A cart's deck hangs out 574.5 mm on each side of its central crossmember and needs help in bending. The deck is a 2 mm steel pan, 406 mm wide, with 50 mm skirts down both long sides. Two of these stiffeners, 120 mm apart, run under each half.

Datum: foot of the crossmember's side face, x towards the cart's end. The deck's underside is at z = 48. At the far end stands a wall that leans 5 degrees back towards the crossmember: it is at x = 441.6 at z = 0, and at 437.4 at z = 48. The piece is welded to the deck and at both ends.

With 8,900 N spread over the whole deck, the moment at x = 0 is 1,205 N·m, shared by pan and both stiffeners. Nothing may hang below z = 0. The frame is washed before it is painted. Four per cart make 12,000 a year.

Pan and skirts alone would reach about 397 MPa at their lower edge. What they lack is metal low down, so I use a U that stands on its web: the web lies at the bottom, and the two walls weld to the deck.

A section 50 mm wide, 48 mm deep and 2 mm thick uses the full height. Two of them bring the combined section modulus to about 16,100 mm³ and the stress to 75 MPa, so S235 is enough.

One end is square and the other is raked by 4.2 mm over the height, so that it meets the leaning wall without a wedge-shaped gap to fill with weld.

Under the deck the U becomes a closed trough, so an 8 mm hole at mid-length drains the wash. The outline and hole are laser cut, and two folds finish the piece.

CAD program (CadQuery, mm):

```python
"""Stiffener."""

from math import radians, tan
import cadquery as cq

DECK_L = 1219
DECK_Z = 266
SKIRT_H = 50
PAN_T = 2
SKIRT_Z, UNDER_Z = DECK_Z - SKIRT_H, DECK_Z - PAN_T
CHANNEL_Z = 137
CHANNEL_W = 126
CHANNEL_LEAN = 5
CHANNEL_H = UNDER_Z - CHANNEL_Z
CROSS_W = 70
CROSS_H = UNDER_Z - SKIRT_Z
STIFF_W = 50
STIFF_H = CROSS_H
STIFF_T = 2
STIFF_RAKE = STIFF_H * tan(radians(CHANNEL_LEAN))
STIFF_L = (DECK_L - CROSS_W) / 2 - CHANNEL_W - (CHANNEL_H - STIFF_H) * tan(radians(CHANNEL_LEAN))
DRAIN_D = 8


def u_section(length, width, depth, t, radius):
    """Sheet folded to a U that stands on its web, with this inside radius."""
    outer = (
        cq.Workplane("XY")
        .box(length, width, depth, centered=(False, True, False))
        .edges("|X and <Z")
        .fillet(radius + t)
    )
    inner = (
        cq.Workplane("XY")
        .box(length, width - 2 * t, depth, centered=(False, True, False))
        .edges("|X and <Z")
        .fillet(radius)
        .translate((0, 0, t))
    )
    return outer.cut(inner)


# square at the crossmember; the other end leans with the end channel's wall
side = (
    cq.Workplane("XZ")
    .polyline([(0, 0), (STIFF_L, 0), (STIFF_L - STIFF_RAKE, STIFF_H), (0, STIFF_H)])
    .close()
    .extrude(STIFF_W, both=True)
)

stiffener = (
    u_section(STIFF_L, STIFF_W, STIFF_H, STIFF_T, radius=STIFF_T)
    .intersect(side)
    .faces("<Z")
    .workplane(origin=(STIFF_L / 2, 0, 0))
    .hole(DRAIN_D)
)

result = stiffener
```
